Twelve countersunk M5 screws sit in a shallow recess round a robot's shoulder and need a cover that keeps out dirt and splashing water and comes off by hand for service. The recess is 143 mm in diameter and 18 mm wide, with 146 mm skin on one side; its other side is open and faces a link that turns 0.5 mm away, so the cover must not creep over that edge, and it may stand up to 1 mm proud of the skin. We need 300 a year, for use at 5 to 40 °C.

A plain rubber ring holds itself by its own stretch and needs neither glue nor clips. EPDM suits water and these temperatures, and the ring can be cut from tube, so it needs no mould.

The free bore is 136 mm. On the 143 mm seat that is a stretch of 7 / 136 = 5 %, little enough to roll the band off by hand. Rubber tube of this size can easily be 1 mm over size in the bore, and the stretch is then still 6 / 137 = 4 %. A free bore of 142 mm would give only 1 / 142 = 0.7 %, which that 1 mm takes up whole, and the band could creep over the open edge.

The band is 17.7 mm wide when free and narrows to about 17.3 mm on its seat. That still covers the screws, leaves about 0.35 mm at each side of the recess and keeps its edge out of the turning seam as long as the band grips.

The free outside diameter is 140 mm, so the rubber is 2 mm thick in a recess 1.5 mm deep. Once stretched, it stands about 0.5 mm proud of the skin, within the 1 mm allowed.

CAD program (build123d, mm):

```python
"""Base band. A rubber ring, stretched over its screw circle."""

import math
from dataclasses import dataclass
from build123d import *

SHOULDER_HEIGHT, SHOULDER_OUT, SHOULDER_SIDE = 357.2, 62, 105
UPPER_ARM, ELBOW_OUT, ELBOW_SIDE = 722.5, 50, 86.5
FOREARM = 677.5
WRIST_SIDE = 112
ANGLES = (90, 61.5, -64.5, 130, -99, -53.5, 43)  # J1 to J7, from the arm standing straight up
FOOT_TURN = -90  # the plugs point to the back
SEAM = 0.5  # between links that turn on each other
BAND, BAND_GRIP, BAND_THICK = 1.5, 7, 2  # depth of the recess for the band over the radial screws; how much smaller its free bore is than its seat; thickness of its rubber
BOSS_LENGTH = 7
BOSS_SEAT = 1.5


@dataclass(frozen=True)
class Screws:
    m: int
    length: int
    count: int
    circle: float = 0
    start: float = 0


@dataclass(eq=False)
class Size:
    name: str
    outer: float  # diameter of housing and output disc
    wall: float  # end wall
    web: float  # the link's wall that it is screwed to
    pilot: float
    mount: Screws
    mount_dowel: tuple  # diameter, length
    bearing: tuple  # crossed roller: bore, outside, width
    rows: int  # how many of them stand side by side
    pitch: float  # of ring nut and bearing flange
    nut: tuple  # outside, length, diameter of its notches
    flange: tuple  # thread, its length, length of the collar, diameter of its notches
    seal: tuple  # bore, outside, width
    shell: tuple  # bore, neck behind its flange, thickness of that flange
    pole: tuple  # the output encoder's ring: bore, outside
    gear: tuple  # ratio, outside, width
    gear_limits: tuple  # N m: mean load, repeated peak
    gear_screws: Screws
    gear_bore: float  # depth of their counterbores
    cup: float  # flexspline
    boss: tuple  # outside, bore
    boss_screws: Screws
    boss_dowel: tuple
    dowel_circle: float  # keeps that dowel's hole clear of the rear bearing's seat
    stator: tuple  # outside, bore, stack, end winding
    coils: int  # one on each tooth; the more there are, the lower their ends
    rotor: tuple | None  # where the magnets sit on a wheel: thickness of its rim with them, of its web and of its hub
    motor_base: float
    ball: tuple  # rotor bearings: name, bore, outside, width
    spring: tuple  # wave spring: bore, thickness
    key: tuple  # width, length, depth in the shaft
    clip: tuple  # DIN 471 in front of the wave generator: groove, thickness, width
    rear_clip: tuple  # and behind the rear bearing
    sleeve: tuple  # outside, bore: it passes the harness's plugs
    brake: tuple  # outside, length
    brake_screws: Screws
    post_circle: float
    board: float
    disc: float  # thickness
    hub: tuple  # the disc's pilot: diameter, height
    skirt: float  # how far the next link reaches over the disc
    radial: Screws
    pin: tuple  # clocks that link: diameter, length
    output: Screws | None
    leads: tuple  # for the motor leads: hole, width of the slot behind it, notch in the link's web
    wires: tuple  # diameters of a motor core and of a 48 V core
    plugs: tuple  # heights of the mated motor and 48 V connectors
    motor: tuple  # W, rated and peak N m, peak A
    holding: float  # the brake, N m: one and a half times what the loaded arm puts on the rotor, and under the gear's repeated peak when it slips
    torque: tuple  # rated and peak at the output, N m: the motor's through the gear, at 75 %
    speed: float
    grams: tuple  # flexspline, ring gear, wave generator, stator, rotor, main bearing, brake

    def __post_init__(self):
        base_z = self.wall - BOSS_SEAT + BOSS_LENGTH
        stack_z = base_z + self.motor_base + 1 + self.stator[3]
        gear_z = stack_z + self.stator[2] + self.stator[3] - 1.5
        self.front = gear_z + self.gear[2] + self.disc  # the output disc's face


LARGE = Size(
    "Large", outer=135, wall=10, web=8, pilot=76, mount=Screws(6, 16, 12, 88, 15), mount_dowel=(5, 14),
    bearing=(100, 125, 13), rows=1, pitch=1.5, nut=(114, 7, 6), flange=(130, 11, 4, 6), seal=(106, 118, 5), shell=(92, 103, 10), pole=(95, 107),
    gear=(140, 122, 20), gear_limits=(385, 625), gear_screws=Screws(5, 35, 12, 110), gear_bore=7, cup=90, boss=(68, 34), boss_screws=Screws(6, 22, 8, 56), boss_dowel=(5, 16), dowel_circle=56,
    stator=(85, 61, 36, 3), coils=24, rotor=(6, 6, 2.5), motor_base=10, ball=("6805", 25, 37, 7), spring=(30, 0.5), key=(3, 12, 1.8), clip=(25.6, 1.2, 3.1), rear_clip=(23.9, 1.2, 3), sleeve=(20, 18),
    brake=(72, 19), brake_screws=Screws(3, 30, 4, 65), post_circle=58, board=96, disc=14, hub=(40, 3), skirt=18, radial=Screws(5, 12, 12, start=15), pin=(4, 8), output=Screws(6, 20, 12, 98, 15),
    leads=(8.5, 10, 12), wires=(3.2, 4.2), plugs=(8, 28), motor=(1350, 3.25, 5, 38), holding=3.2, torque=(340, 520), speed=170, grams=(250, 765, 410, 725, 390, 480, 400))
MEDIUM = Size(
    "Medium", outer=105, wall=8, web=6, pilot=60, mount=Screws(4, 12, 12, 68, 15), mount_dowel=(4, 10),
    bearing=(80, 96, 8), rows=2, pitch=1, nut=(89, 6, 5), flange=(100, 9, 4, 4), seal=(86, 94, 4), shell=(72, 80, 8), pole=(75, 85),
    gear=(120, 95, 15), gear_limits=(200, 310), gear_screws=Screws(4, 30, 16, 85), gear_bore=5, cup=70, boss=(53, 29), boss_screws=Screws(5, 20, 8, 43), boss_dowel=(4, 14), dowel_circle=43,
    stator=(65, 47, 31, 2.5), coils=24, rotor=(4.5, 5, 2), motor_base=9, ball=("6804", 20, 32, 7), spring=(26, 0.4), key=(3, 8, 1.8), clip=(21, 1.2, 2.8), rear_clip=(19, 1.2, 2.6), sleeve=(15, 13),
    brake=(56, 15), brake_screws=Screws(3, 25, 4, 50), post_circle=35, board=74, disc=12, hub=(30, 3), skirt=15, radial=Screws(5, 12, 8, start=11.25), pin=(4, 8), output=Screws(5, 16, 8, 78, 33.75),
    leads=(6.5, 8, 10), wires=(2.5, 2.8), plugs=(8, 19), motor=(800, 1.7, 2.7, 23), holding=1.7, torque=(150, 240), speed=225, grams=(140, 335, 185, 360, 195, 110, 190))
SMALL = Size(
    "Small", outer=71, wall=6, web=5, pilot=44, mount=Screws(3, 10, 8, 52, 22.5), mount_dowel=(3, 8),
    bearing=(50, 66, 8), rows=1, pitch=1, nut=(59, 5, 4), flange=(68, 8, 4, 4), seal=(54, 61, 4), shell=(45.5, 50, 6), pole=(47.5, 56.5),
    gear=(100, 60, 12), gear_limits=(50, 70), gear_screws=Screws(3, 22, 8, 54), gear_bore=5, cup=43.5, boss=(35, 22), boss_screws=Screws(3, 20, 8, 29), boss_dowel=(2, 12), dowel_circle=30,
    stator=(38, 24, 22, 3), coils=12, rotor=None, motor_base=8.5, ball=("6802", 15, 24, 5), spring=(19, 0.25), key=(2, 6, 1.2), clip=(16.2, 1, 2.3), rear_clip=(14.3, 1, 2.2), sleeve=(11, 9),
    brake=(40, 12), brake_screws=Screws(3, 22, 4, 34), post_circle=30, board=62, disc=10, hub=(0, 0), skirt=9, radial=Screws(3, 8, 8, start=22.5), pin=(3, 6), output=None,
    leads=(3.5, 4, 8), wires=(1.2, 1.6), plugs=(18, 16), motor=(150, 0.38, 0.95, 7), holding=0.35, torque=(28, 70), speed=225, grams=(50, 110, 50, 120, 20, 80, 80))


@dataclass(frozen=True)
class Cap:
    d: float
    crown: float  # its apex, from the plane of the neck
    radius: float  # of its dome
    floor: float  # its flat inside
    dot: float
    screws: float  # distance between the two
    turn: float
    post: int  # length of the standoffs that it is screwed to
    screw: int
    rim: float = 2.2  # thickness of its edge; the large caps are let in further, since the cast skin falls away beside their seats

    def height(self, d):
        return -self.crown + self.radius - math.sqrt(self.radius ** 2 - d * d / 4)


@dataclass(frozen=True)
class Swept:
    size: Size  # of the joint on the drum's axis
    drum: float
    mouth: tuple  # outside diameter, z
    seat: float  # z of the web's face
    holds: bool  # it holds that joint; otherwise it is bolted to its output
    neck: tuple  # diameter, x, distance
    skirt: Size | None  # the joint whose disc the neck fits over
    spigot: tuple | None  # or its spigot: outside, bore, length
    screws: Screws
    wall: float
    cap: Cap
    turn: float  # where the neck has merged into the drum
    rows: tuple  # a row is one section: its ends on the outer and inner flank (x, y, x, y), its depth to cap and mouth, and how full each side is


BASE_D = 146
ARM_D = 119
FOREARM_D = 95
SHOULDER_NECK, ELBOW_NECK = 129, 105.5
ARM_SCREWS = Screws(5, 10, 8, start=22.5)
FOREARM_SCREWS = Screws(4, 10, 8, start=22.5)
ARM_SPIGOT = (108, 96, 30)
FOREARM_SPIGOT = (85, 73, 24)
LOWER_SHOULDER = Swept(
    LARGE, drum=155, mouth=(149, 46.5), seat=15, holds=True, neck=(BASE_D, SHOULDER_OUT, SHOULDER_NECK), skirt=LARGE, spigot=None, screws=LARGE.radial, wall=5,
    cap=Cap(106, 81, 155, -70, dot=25, screws=LARGE.post_circle, turn=0, post=45, screw=10), turn=40,
    rows=((132, -114, -10.5, -117, 72, 70, 2.05, 2.05), (119, -97, -9.5, -107, 69.5, 59, 2.4, 2.3), (103, -75, -9.5, -96, 66, 44, 3.4, 3.4),
          (90, -45, -12.5, -84.5, 63, 34, 5.5, 7), (83, -10, -21, -75.5, 61, 32, 8, 12), (75, 24, -38, -67.5, 60, 32, 11, 16)))
UPPER_SHOULDER = Swept(
    LARGE, drum=155, mouth=(149, SHOULDER_SIDE - LOWER_SHOULDER.mouth[1] - SEAM), seat=SHOULDER_SIDE - LOWER_SHOULDER.seat - LARGE.front, holds=False,
    neck=(ARM_D, SHOULDER_OUT, SHOULDER_NECK), skirt=None, spigot=ARM_SPIGOT, screws=ARM_SCREWS, wall=5,
    cap=Cap(138, 61, 183, -49, dot=30, screws=46, turn=45, post=30, screw=12, rim=3.5), turn=30,
    rows=((120, -115, 3, -118, 59, 59, 2.05, 2.05), (113, -100, 3.5, -108, 56, 56.5, 2.3, 2.3), (102, -81, 2.5, -97, 52, 53, 3.2, 3.2),
          (90, -53, -3, -87, 48.5, 51, 5.5, 6), (83.5, -22, -17, -77.5, 47.5, 50.5, 9, 12), (77, 10, -42, -65, 47.5, 50.5, 13, 18)))
UPPER_ELBOW = Swept(
    MEDIUM, drum=122, mouth=(117, 40), seat=16, holds=True, neck=(ARM_D, -ELBOW_OUT, ELBOW_NECK), skirt=MEDIUM, spigot=None, screws=MEDIUM.radial, wall=4.5,
    cap=Cap(82, 58, 170, -50, dot=22, screws=MEDIUM.post_circle, turn=-50, post=30, screw=10), turn=150,
    rows=((-107.5, -94, 9, -96, 58.5, 57, 2.05, 2.05), (-100, -81, 8, -87, 56, 48, 2.4, 2.3), (-88, -64, 7, -77, 52, 37, 3.4, 3.4),
          (-77, -39, 9, -67, 49, 30, 5.5, 6.5), (-69, -12, 18, -59, 47.5, 29, 8, 11), (-62, 12, 35.5, -50, 47, 29, 10, 14)))
LOWER_ELBOW = Swept(
    MEDIUM, drum=122, mouth=(117, ELBOW_SIDE - UPPER_ELBOW.mouth[1] - SEAM), seat=ELBOW_SIDE - UPPER_ELBOW.seat - MEDIUM.front, holds=False,
    neck=(FOREARM_D, -ELBOW_OUT, ELBOW_NECK), skirt=None, spigot=FOREARM_SPIGOT, screws=FOREARM_SCREWS, wall=4.5,
    cap=Cap(113, 48.5, 150, -38.5, dot=30, screws=46, turn=75, post=18, screw=10, rim=3.5), turn=150,
    rows=((-96.5, -95, -2.5, -96.5, 47, 47, 2.05, 2.05), (-91, -84, -2.5, -88, 45, 45.5, 2.3, 2.3), (-81, -70, -2, -79, 42, 43, 3.2, 3.2),
          (-71, -49, 3, -69, 39.5, 42, 5.5, 6), (-65.5, -22, 15, -61, 38.5, 41.5, 9, 11), (-61, 7, 34.5, -50.5, 38.5, 41.5, 14, 16)))
FOOT_H = 117
STAND_T = 20
COLUMN_H = 80
ARM_BARREL_END, WRIST_BARREL_END = -5.5, -2.5  # where the tubes end, from the cartridge's mounting face
ARM_TUBE = UPPER_ARM - SHOULDER_NECK - ELBOW_NECK - MEDIUM.front + ARM_BARREL_END
WRIST_MOUTH = 51
WRIST_NECK = WRIST_SIDE - WRIST_MOUTH - SEAM - SMALL.skirt
WRIST_SEAT = WRIST_MOUTH + SEAM + SMALL.skirt - SMALL.front
FOREARM_TUBE = FOREARM - ELBOW_NECK - WRIST_NECK - SMALL.front + WRIST_BARREL_END


def half_section(points):
    """A face in the XZ plane through (diameter, z) points. A third number breaks that corner: a chamfer if positive, a radius if negative.
    A lone number between two points joins them by an arc of that radius."""
    corners = [(Vector(p[0] / 2, p[1]), p[2] if len(p) > 2 else 0, points[k - 1]) for k, p in enumerate(points) if isinstance(p, tuple)]
    edges, stops = [], []
    for k, (here, size, _) in enumerate(corners):
        back, on = (corners[k - 1][0] - here).normalized(), (corners[(k + 1) % len(corners)][0] - here).normalized()
        half = math.radians(back.get_angle(on)) / 2
        leg = size if size >= 0 else -size / math.tan(half)
        stops.append((here + back * leg, here + on * leg, here + (back + on).normalized() * -size * (1 / math.sin(half) - 1) if size < 0 else None))
    for k, (start, end, bulge) in enumerate(stops):
        last, radius = stops[k - 1][1], corners[k][2]
        if not isinstance(radius, tuple):
            chord = start - last
            sag = radius - math.copysign(math.sqrt(radius ** 2 - chord.length ** 2 / 4), radius)
            edges.append(Edge.make_three_point_arc(last, (last + start) / 2 + Vector(chord.Y, -chord.X).normalized() * sag, start))
        elif (start - last).length > 1e-6:
            edges.append(Edge.make_line(last, start))
        if corners[k][1]:
            edges.append(Edge.make_three_point_arc(start, bulge, end) if bulge else Edge.make_line(start, end))
    return Plane.XZ * Face(Wire(edges))


def ring_section(bore, outside, z0, z1, edge=0):
    return half_section([(bore, z0, edge * bool(bore)), (outside, z0, edge), (outside, z1, edge), (bore, z1, edge * bool(bore))])


BACK = Rot(0, 180, 0)  # faces -Z


def neck_place(x, distance):
    """The shoulder at a neck's end, with +Z into the housing."""
    return Plane((x, -distance, 0), x_dir=(1, 0, 0), z_dir=(0, 1, 0)).location


BASE_BARREL_END = FOOT_H - (SHOULDER_HEIGHT - SHOULDER_NECK - LARGE.front)
WRIST_NECK_PLACE = neck_place(0, WRIST_NECK)


def facing(origin, x, z):
    return Plane(origin, x_dir=x, z_dir=z).location


def way(place, direction):
    return (place * Pos(*direction)).position - place.position


X, Y, Z = Vector(1, 0, 0), Vector(0, 1, 0), Vector(0, 0, 1)
BASE = Pos(0, 0, COLUMN_H + STAND_T) * Rot(0, 0, FOOT_TURN)
LINK_1 = BASE * Pos(0, 0, SHOULDER_HEIGHT) * Rot(0, 0, ANGLES[0])
LINK_2 = LINK_1 * Pos(SHOULDER_OUT, 0, 0) * Rot(0, ANGLES[1], 0)
LINK_3 = LINK_2 * Pos(-SHOULDER_OUT, SHOULDER_SIDE, UPPER_ARM) * Rot(0, 0, ANGLES[2])
LINK_4 = LINK_3 * Pos(ELBOW_OUT, 0, 0) * Rot(0, ANGLES[3], 0)
LINK_5 = LINK_4 * Pos(-ELBOW_OUT, -ELBOW_SIDE, FOREARM) * Rot(0, 0, ANGLES[4])
LINK_6 = LINK_5 * Pos(0, WRIST_SIDE, 0) * Rot(0, ANGLES[5], 0)
TOOL = LINK_6 * Rot(0, 0, ANGLES[6])
AT = {LOWER_SHOULDER: LINK_1 * facing((SHOULDER_OUT, 0, 0), -X, Y), UPPER_SHOULDER: LINK_2 * facing((0, SHOULDER_SIDE, 0), -X, -Y),
      UPPER_ELBOW: LINK_3 * facing((ELBOW_OUT, 0, 0), X, -Y), LOWER_ELBOW: LINK_4 * facing((0, -ELBOW_SIDE, 0), X, Y)}
ARM_AT, FOREARM_AT = LINK_2 * Pos(-SHOULDER_OUT, SHOULDER_SIDE, SHOULDER_NECK), LINK_4 * Pos(-ELBOW_OUT, -ELBOW_SIDE, ELBOW_NECK)
WRISTS = (LINK_5 * facing((0, 0, 0), -X, Y), LINK_6)
LINKS = ("base", "shoulder", "upper arm", "elbow", "forearm", "first wrist", "second wrist", "tool head")


@dataclass(eq=False)
class Joint:
    number: int
    size: Size
    fixed: Location  # of the cartridge's housing
    output: Location  # of its output disc
    axis: Vector

    def __post_init__(self):
        self.name, self.on, self.moves, self.rotor = f"J{self.number}", LINKS[self.number - 1], LINKS[self.number], f"J{self.number} rotor"


def held_in(h):
    return AT[h] * Pos(0, 0, h.seat) * Rot(0, 0, h.cap.turn)


def bolted_to(h):
    return AT[h] * Pos(0, 0, h.seat + h.size.front) * BACK


def neck_of(h):
    return AT[h] * neck_place(*h.neck[1:])


JOINTS = J1, J2, J3, J4, J5, J6, J7 = (
    Joint(1, LARGE, BASE * Pos(0, 0, FOOT_H - BASE_BARREL_END), neck_of(LOWER_SHOULDER) * Pos(0, 0, -LARGE.front), Z),
    Joint(2, LARGE, held_in(LOWER_SHOULDER), bolted_to(UPPER_SHOULDER), way(LINK_2, Y)),
    Joint(3, MEDIUM, ARM_AT * Pos(0, 0, ARM_TUBE - ARM_BARREL_END), neck_of(UPPER_ELBOW) * Pos(0, 0, -MEDIUM.front), way(LINK_3, Z)),
    Joint(4, MEDIUM, held_in(UPPER_ELBOW), bolted_to(LOWER_ELBOW), way(LINK_4, Y)),
    Joint(5, SMALL, FOREARM_AT * Pos(0, 0, FOREARM_TUBE - WRIST_BARREL_END), WRISTS[0] * WRIST_NECK_PLACE * Pos(0, 0, -SMALL.front), way(LINK_5, Z)),
    Joint(6, SMALL, WRISTS[0] * Pos(0, 0, WRIST_SEAT), WRISTS[1] * WRIST_NECK_PLACE * Pos(0, 0, -SMALL.front), way(LINK_6, Y)),
    Joint(7, SMALL, WRISTS[1] * Pos(0, 0, WRIST_SEAT), TOOL * Pos(0, 0, WRIST_SEAT), way(TOOL, Z)))
d = BASE_D
width = J1.size.skirt
bore = d - 2 * BAND - BAND_GRIP  # the band is drawn free, before it is stretched

with BuildPart() as band:
    revolve(ring_section(bore, bore + 2 * BAND_THICK, 0.15, width - 0.15), axis=Axis.Z)

result = band.part
```
